Under a robot's inner arm sits the battery board that keeps the position counters alive. Someone must be able to change its cells from below with one key. Design the door that closes the opening and carries the board.

Measure from the middle of its seat. The seat is a flat pocket in the arm's underside, 111 x 90 mm and 1.5 mm deep at the middle, drafted to a length of 109.3 mm at its long sides, with four M4 threads on 84 x 74 mm. The opening inside it is a cross, 88 x 60 and 58 x 72 mm.

The board is 80 x 54 mm, with M3 holes on 71 x 45 mm, and has to stand 8 mm above the door's outer face, which is 6.5 mm off its inner face. It weighs well under 200 g, but the arm swings hard. 500 a year, in indoor factory air.

The board is light and the door is held at four corners, so plain sheet does. I use 1.52 mm DC01, which fills the 1.5 mm pocket and lies flush in the middle. Bare, it would rust in factory air, so it is painted white. It is a flat laser-cut blank of 108 x 88 mm with 6 mm corners, 0.7 mm or more inside the pocket all round.

Four 4.5 mm holes take the M4 screws. Four 4.2 mm holes on 71 x 45 mm take clinched M3 standoffs, flush outside and 8 mm high with the sheet's thickness. Clinching keeps the board's screws off the outside, and the board comes down with the door, so the cells are changed in the open. The 80 x 54 mm board passes the 88 x 60 mm arm of the cross with 3 mm or more to spare on each side.

The model, in CadQuery:

```python
"""Hatch. z = 0 is its outer face; the face that lies on the seat is at z = 1.52, and z points into the arm."""

import cadquery as cq

SHEET = 1.52
CLEARANCE = {3: 3.4, 4: 4.5, 5: 5.5, 6: 6.6, 8: 9, 10: 11, 16: 18}
HATCH_SIZE = (108, 88)
HATCH_SCREWS = (84, 74)
BATTERY_BOARD = (80, 54)
BOARD_HOLE_INSET = 4.5
STANDOFF = (4.2, 8)

result = (
    cq.Workplane("XY")
    .box(*HATCH_SIZE, SHEET, centered=(True, True, False))
    .edges("|Z")
    .fillet(6)
    .faces(">Z")
    .workplane(origin=(0, 0, SHEET))
    .rarray(*HATCH_SCREWS, 2, 2)
    .hole(CLEARANCE[4])
    .faces(">Z")
    .workplane(origin=(0, 0, SHEET))
    .rarray(BATTERY_BOARD[0] - 2 * BOARD_HOLE_INSET, BATTERY_BOARD[1] - 2 * BOARD_HOLE_INSET, 2, 2)
    .hole(STANDOFF[0])
)
```
